- Wall that closes the gap between a driverless carrier's deck and its load plate, along both sides and the rear.
- Datum: the deck's middle; y rearward, heights above the deck.
- Deck: 600 × 866 mm, 30 mm corners. M4 threads for this wall at (±288, −60), (±288, 150) and (±288, 360). At the rear, M4 nuts lie under holes at (±90, 421) and (±225, 421); their screws also hold the body's rear end to the deck.
- The load plate's underside is at 65.7 and rests on posts of its own at (±163, ±220); the wall must not carry it. The plate is aluminium, 652 × 882 × 14 mm, with pockets 9 mm deep between ribs underneath, and takes 100 kg on four pads at (±260, ±392).
- A separate front wall ends at y = −136.
- An antenna jack of 6.35 mm passes the rear wall at x −186, height 30.
- Dry factory, casual knocks. 40 a year.

Since the plate has its own posts, this wall only has to keep hands and dust out. It is one strip of 1.21 mm DC01 steel, laser-cut, bent into a U and powder-coated.

It is 62.7 mm high and ends 3 mm under the plate, which keeps the load off it. With 100 kg on the pads, 490 N bears on each end of the plate, 172 mm beyond the posts. Taken as a beam that rests freely on them (I = 51,300 mm⁴, E = 69,000 MPa), the plate sags 1.4 mm over the rear wall. A gap of 0.5 mm would be 0.9 mm too small; 3 mm leaves 1.6 mm free under load. The front wall needs the same gap, so its designer is asked to lower its top by 2.5 mm, to 62.7 mm above the deck. The 3 mm gap is still too narrow for a finger, and the plate's overhang sheds falling dust. Outside it measures 598 mm, 1 mm inside the deck's edge on each side, with corners of 29 mm to match. The front ends stop 0.5 mm short of the front wall.

Flanges 18 mm deep fold inward at the foot, one along each side and one at the rear. They leave the rounded corners free, where a fold can't follow. Ten 4.5 mm holes take the M4 screws: three along each side, and four at the rear that also reach the nuts under the deck.

The antenna's hole is 6.5 mm, cut with the rest. It is plugged for the powder coat: 0.08 mm all round would leave 6.34 mm, too tight for the 6.35 mm jack. All screws go in from above before the plate is fitted, so none shows outside.

CAD program (CadQuery, mm):

```python
"""Riser back."""

import cadquery as cq

THIN, THIN_R = 1.21, 1.6
RELIEF = 1.5  # slot beside a flange
FLANGE_HOLE = 12
CLEAR = {2: 2.4, 3: 3.4, 4: 4.5, 5: 5.5, 6: 6.6, 8: 9.0}
BODY_W, BODY_L, CORNER_R = 600, 866, 30
WALL_TOP, DECK_T = 295, 4.76
DECK_TOP = WALL_TOP + DECK_T
SEAM_Y, SEAM = 136, 0.5  # the front wall ends at y = -SEAM_Y; SEAM is the gap to it
SHELL_FLANGE_X, SHELL_SCREW_X = 255, (-225, -90, 90, 225)
RISER_W, RISER_L, RISER_TOP, RISER_FLANGE = BODY_W - 2, BODY_L - 2, 362.5, 18  # the top stays 3 under the load plate, which sags
RISER_SCREW_Y = (-60, 150, 360)
ANTENNA_X = -186
ANTENNA_Z = 330
ANTENNA_HOLE = 6.5
DOWN = (0, 0, -1)


def add_flange(body, root, outward, inward, length, depth, thickness=THIN, radius=THIN_R, relief=RELIEF):
    """A flange on a wall. root: the middle of the wall's outer edge there; outward: past that edge; inward: the way it folds."""
    outward, inward = cq.Vector(*outward), cq.Vector(*inward)
    plane = cq.Plane(origin=root, xDir=inward, normal=inward.cross(outward))
    notch, bend = radius + 2 * thickness, radius + thickness
    slot = (
        cq.Workplane(plane)
        .center(thickness / 2, -notch / 2)
        .rect(thickness, notch)
        .extrude(length / 2 + relief, both=True)
    )
    flange = (
        cq.Workplane(plane)
        .moveTo(0, -notch)
        .lineTo(0, -bend)
        .tangentArcPoint((bend, 0), relative=False)
        .lineTo(depth, 0)
        .lineTo(depth, -thickness)
        .lineTo(bend, -thickness)
        .tangentArcPoint((thickness, -bend), relative=False)
        .lineTo(thickness, -notch)
        .close()
        .extrude(length / 2, both=True)
    )
    return body.cut(slot).union(flange)


SHELL_SCREWS = [(x, BODY_L / 2 - FLANGE_HOLE) for x in SHELL_SCREW_X]
RISER_HOLES = [(side * (BODY_W / 2 - FLANGE_HOLE), y) for side in (-1, 1) for y in RISER_SCREW_Y]

side, back, front = RISER_W / 2, RISER_L / 2, SEAM - SEAM_Y
bend = CORNER_R - 1
start, stop = front + 10, RISER_L / 2 - CORNER_R - 15

riser = (
    cq.Workplane("XY")
    .moveTo(-side, front)
    .lineTo(-side, back - bend)
    .tangentArcPoint((-side + bend, back), relative=False)
    .lineTo(side - bend, back)
    .tangentArcPoint((side, back - bend), relative=False)
    .lineTo(side, front)
    .lineTo(side - THIN, front)
    .lineTo(side - THIN, back - bend)
    .tangentArcPoint((side - bend, back - THIN), relative=False)
    .lineTo(-side + bend, back - THIN)
    .tangentArcPoint((-side + THIN, back - bend), relative=False)
    .lineTo(-side + THIN, front)
    .close()
    .extrude(RISER_TOP - DECK_TOP)
)

riser = add_flange(riser, (0, back, 0), DOWN, (0, -1, 0), 2 * SHELL_FLANGE_X, RISER_FLANGE)
for way in (-1, 1):
    riser = add_flange(riser, (way * side, (start + stop) / 2, 0), DOWN, (-way, 0, 0), stop - start, RISER_FLANGE)

screw_holes = (
    cq.Workplane("XY")
    .pushPoints(SHELL_SCREWS + RISER_HOLES)
    .circle(CLEAR[4] / 2)
    .extrude(2 * THIN, both=True)
)
antenna_hole = (
    cq.Workplane("XZ", origin=(ANTENNA_X, back, ANTENNA_Z - DECK_TOP))
    .circle(ANTENNA_HOLE / 2)
    .extrude(2 * THIN, both=True)
)

result = riser.cut(screw_holes).cut(antenna_hole)
```
